- Carries the two cable sockets at the back of a robot's base and closes the opening there.
- Datum: middle of the base's opening, which is 106 wide and 100 high.
- Base: M5 threads at x = −62 and 52, y = ±60, under a 1 mm gasket.
- Motor socket: cut-out 86 × 35, four M4 screws on 103 × 32, flange 113 × 43 and 4 thick. Its insert, 74 × 28, reaches 14 behind the flange.
- Encoder socket: cut-out 66 × 35, four M4 on 83 × 32, flange 93 × 43, insert 54 × 28.
- Each plug's hood is 57 high over its latching levers, and both have to latch.
- Room: a neighbouring lid starts at x = 62.5; the base's face ends at x = −75 and y = ±75.
- Coolant mist, IP54; plugs are pulled by hand.
- 300 a year.

It's a flat piece with two large cut-outs, so I laser it from 6.35 mm S235 and tap it in a jig. The thickness comes from the socket screws. There's no room for nuts behind the plate, so the M4 threads are in the plate itself: an M4 × 10 through the 4 mm flange has 6 mm of thread and still ends inside the plate.

The sockets sit one above the other, 66 apart, which leaves 9 mm between the hoods. Their inserts then reach 47 mm from the middle and pass through the opening, which ends at 50. The outline, 133.5 × 138 with R6 corners, stops 1 mm short of the lid. The heads of the four M5 screws clear the sockets' flanges, by about 1 mm at the closest, so the plate comes off with its sockets in place.

The part in build123d (millimetres):

```python
"""Connector plate. The middle of the base's opening is at x = -43, y = 0 here, and the face on the gasket is z = 0."""

import math
from collections import namedtuple
from build123d import *

ORIGIN = (0, 0)
LEAD = 0.5  # lead-in of bores and spigots
EDGE_BREAK, EDGE_RUN = 0.5, 0.3  # on cut edges that a hand meets, and how far the cutter's point passes them
NOTCH_W = 3.2
REAM_STOCK, REAM_RUN = 0.2, 1  # a dowel hole is drilled so much smaller and deeper
PITCH = {3: 0.5, 4: 0.7, 5: 0.8, 6: 1, 8: 1.25, 10: 1.5, 12: 1.75}
TAP_DRILL = {3: 2.5, 4: 3.3, 5: 4.2, 6: 5, 8: 6.8, 10: 8.5, 12: 10.2}
CLEARANCE = {3: 3.4, 4: 4.5, 5: 5.5, 6: 6.6, 8: 9, 10: 11}
PORT_Z = 92
PLATE_W, PLATE_H, PLATE_R, PLATE_T, PLATE_SEAM = 230, 138, 6, 6.35, 19  # connector plate and battery lid side by side
PLATE_SCREWS = [(y, PORT_Z + z) for y in (-105, PLATE_SEAM - 10, PLATE_SEAM + 10, 105) for z in (-60, 60)]
Housing = namedtuple("Housing", "length cut holes poles pins")
MOTOR_HOUSING, ENCODER_HOUSING = Housing(93, (86, 35), (103, 32), (10, 4), True), Housing(73, (66, 35), (83, 32), (7, 6), False)  # sizes 16 B and 10 B
SOCKET_Y, SOCKET_RISE = -43, 33  # both hoods, 57 over their levers, latch one above the other


def way(axis):
    return spot(axis, ORIGIN, -1 if axis[0] == "-" else 1)


def spot(axis, at, along):
    xyz = list(at)
    xyz.insert("XYZ".index(axis[-1]), along)
    return Vector(*xyz)


def facing(axis, at, along):
    return Plane(spot(axis, at, along), x_dir=(0, 1, 0) if axis[-1] == "X" else (1, 0, 0), z_dir=way(axis))


def polar(r, angle, at=ORIGIN):
    return at[0] + r * math.cos(math.radians(angle)), at[1] + r * math.sin(math.radians(angle))


def outline(*corners):
    """A face through corners (u, v) or (u, v, radius)."""
    face = Face(Wire.make_polygon([(*c[:2], 0) for c in corners]))
    for u, v, *radius in corners:
        if radius and radius[0]:
            face = face.fillet_2d(radius[0], [face.vertices().sort_by_distance((u, v, 0))[0]])
    return face


def oblong(at, length, width, radius=0.0):
    return outline(*[(at[0] + a * length / 2, at[1] + b * width / 2, radius) for a, b in ((-1, -1), (1, -1), (1, 1), (-1, 1))])


def hull(a, ra, b, rb):
    """Two circles and their outer tangents."""
    heading = math.degrees(math.atan2(b[1] - a[1], b[0] - a[0]))
    spread = math.degrees(math.acos((ra - rb) / math.dist(a, b)))
    p = [polar(ra, heading + t, a) for t in (spread, 180, -spread)] + [polar(rb, heading + t, b) for t in (-spread, 0, spread)]
    return Face(Wire([Edge.make_three_point_arc(*p[:3]), Edge.make_line(p[2], p[3]), Edge.make_three_point_arc(*p[3:]), Edge.make_line(p[5], p[0])]))


def laid(axis, face, along):
    """A face drawn in (u, v), laid across the axis."""
    return face.moved(Location(spot(axis, ORIGIN, along)) * {"X": Plane.YZ, "Y": Plane.XZ, "Z": Plane.XY}[axis[-1]].location)


def prism(axis, face, start, end, draft=0.0):
    """An extrusion; with draft it narrows from start to end."""
    face, run = laid(axis, face, start), spot(axis, ORIGIN, end - start)
    if not draft:
        return Solid.extrude(face, run)
    return Solid.extrude_taper(face if face.normal_at().dot(run) > 0 else -face, run, draft)


def spun(profile, plane=Plane.XY):
    """A profile of (radius, height) turned about the plane's normal."""
    return Solid.revolve(laid("Y", outline(*profile), 0), 360, Axis.Z).moved(plane.location)


Seat = namedtuple("Seat", "name axis at d mouth floor cored fit lead", defaults=(0, False, (LEAD, 45)))  # round pocket; a fit has a lead-in: depth, angle
Land = namedtuple("Land", "name axis at length width mouth floor radius")  # flat face within a rounded rectangle
Drilled = namedtuple("Drilled", "name axis points d mouth depth sink", defaults=(0,))  # sink: countersink across
Sunk = namedtuple("Sunk", "name axis points d mouth depth")  # counterbore with a flat floor
Tapped = namedtuple("Tapped", "name axis points d mouth depth through", defaults=(0,))  # through: the drill's depth, where it passes a wall or stops short in it
Reamed = namedtuple("Reamed", "name axis points d mouth depth")  # H7
Notch = namedtuple("Notch", "name axis at angle inner outer mouth depth")  # a slot along a radius
Broken = namedtuple("Broken", "name axis at d mouth")  # the outer edge of a faced boss


def drill_depth(hole):
    """How deep a hole has its drill's full diameter."""
    if isinstance(hole, Reamed):
        return hole.depth + REAM_RUN
    return hole.through or hole.depth + 3 * PITCH[hole.d] if isinstance(hole, Tapped) else hole.depth


def drill_size(hole):
    return TAP_DRILL[hole.d] if isinstance(hole, Tapped) else round(hole.d - REAM_STOCK * isinstance(hole, Reamed), 2)


def notch_ends(f):
    return polar(f.inner + NOTCH_W / 2, f.angle, f.at), polar(f.outer + NOTCH_W, f.angle, f.at)


def swarf(f):
    """The solids that a feature takes away."""
    if isinstance(f, Land):
        return [prism(f.axis, oblong(f.at, f.length, f.width, f.radius), f.floor, f.mouth)]
    if isinstance(f, Notch):
        (inner, outer), up = notch_ends(f), sum(way(f.axis))
        return [prism(f.axis, hull(inner, NOTCH_W / 2, outer, NOTCH_W / 2), f.mouth - up * f.depth, f.mouth + up)]
    if isinstance(f, Broken):
        r = f.d / 2
        return [spun([(r - EDGE_BREAK, 0), (r + EDGE_RUN, -EDGE_BREAK - EDGE_RUN), (r + EDGE_BREAK + 2 * EDGE_RUN, 0)], facing(f.axis, f.at, f.mouth))]
    if isinstance(f, Seat):
        r, depth, (lead, angle) = f.d / 2, abs(f.mouth - f.floor), f.lead
        mouth = [(r, -lead), (r + lead * math.tan(math.radians(angle)), 0)] if f.fit else [(r, 0)]
        return [spun([(0, -depth), (r, -depth), *mouth, (0, 0)], facing(f.axis, f.at, f.mouth))]
    r, depth = f.d / 2, drill_depth(f)
    if isinstance(f, Sunk):
        return [spun([(0, -depth), (r, -depth), (r, 0), (0, 0)], facing(f.axis, at, f.mouth)) for at in f.points]
    if isinstance(f, Drilled):
        wall = [(r, -depth), (r, r - f.sink / 2), (f.sink / 2, 0)] if f.sink else [(r, -depth), (r, 0)]
    elif depth > f.depth:
        wall = [(drill_size(f) / 2, -depth), (drill_size(f) / 2, -f.depth), (r, -f.depth), (r, 0)]
    else:
        wall = [(r, -depth), (r, 0)]
    return [spun([(0, -depth - 0.6 * wall[0][0]), *wall, (0, 0)], facing(f.axis, at, f.mouth)) for at in f.points]


def machine(features):
    """Cuts the features into the part being built."""
    for feature in features:
        add(swarf(feature), mode=Mode.SUBTRACT)


def pierced(face, holes, thickness):
    """A flat piece: an outline less its openings."""
    with BuildPart() as piece:
        add(prism("Z", face, 0, thickness))
        add([prism("Z", hole, 0, thickness) for hole in holes], mode=Mode.SUBTRACT)
    return piece.part


def rounds(points, d):
    return [Face(Wire.make_circle(d / 2, Plane((*at, 0)))) for at in points]


PLATE_HOLES = [(y, PORT_Z - z) for y, z in PLATE_SCREWS]
SOCKET_PLACES = {MOTOR_HOUSING: (SOCKET_Y, SOCKET_RISE), ENCODER_HOUSING: (SOCKET_Y, -SOCKET_RISE)}
SOCKET_SCREWS = {size: [(u * size.holes[0] / 2, v * size.holes[1] / 2) for u in (-1, 1) for v in (-1, 1)] for size in SOCKET_PLACES}
SOCKET_TAPS = Tapped("socket screws", "+Z", [(x + u, y + v) for size, (x, y) in SOCKET_PLACES.items() for u, v in SOCKET_SCREWS[size]], 4, PLATE_T, PLATE_T, PLATE_T)


def plate_blank(start, end, openings=()):
    holes = rounds([at for at in PLATE_HOLES if start < at[0] < end], CLEARANCE[5])
    return pierced(oblong(((start + end) / 2, 0), end - start, PLATE_H, PLATE_R), [*openings, *holes], PLATE_T)


def connector_plate_blank():
    return plate_blank(-PLATE_W / 2, PLATE_SEAM - 0.5, [oblong(at, *size.cut, 3) for size, at in SOCKET_PLACES.items()])


with BuildPart() as plate:
    add(connector_plate_blank())
    machine([SOCKET_TAPS])

result = plate.part
```
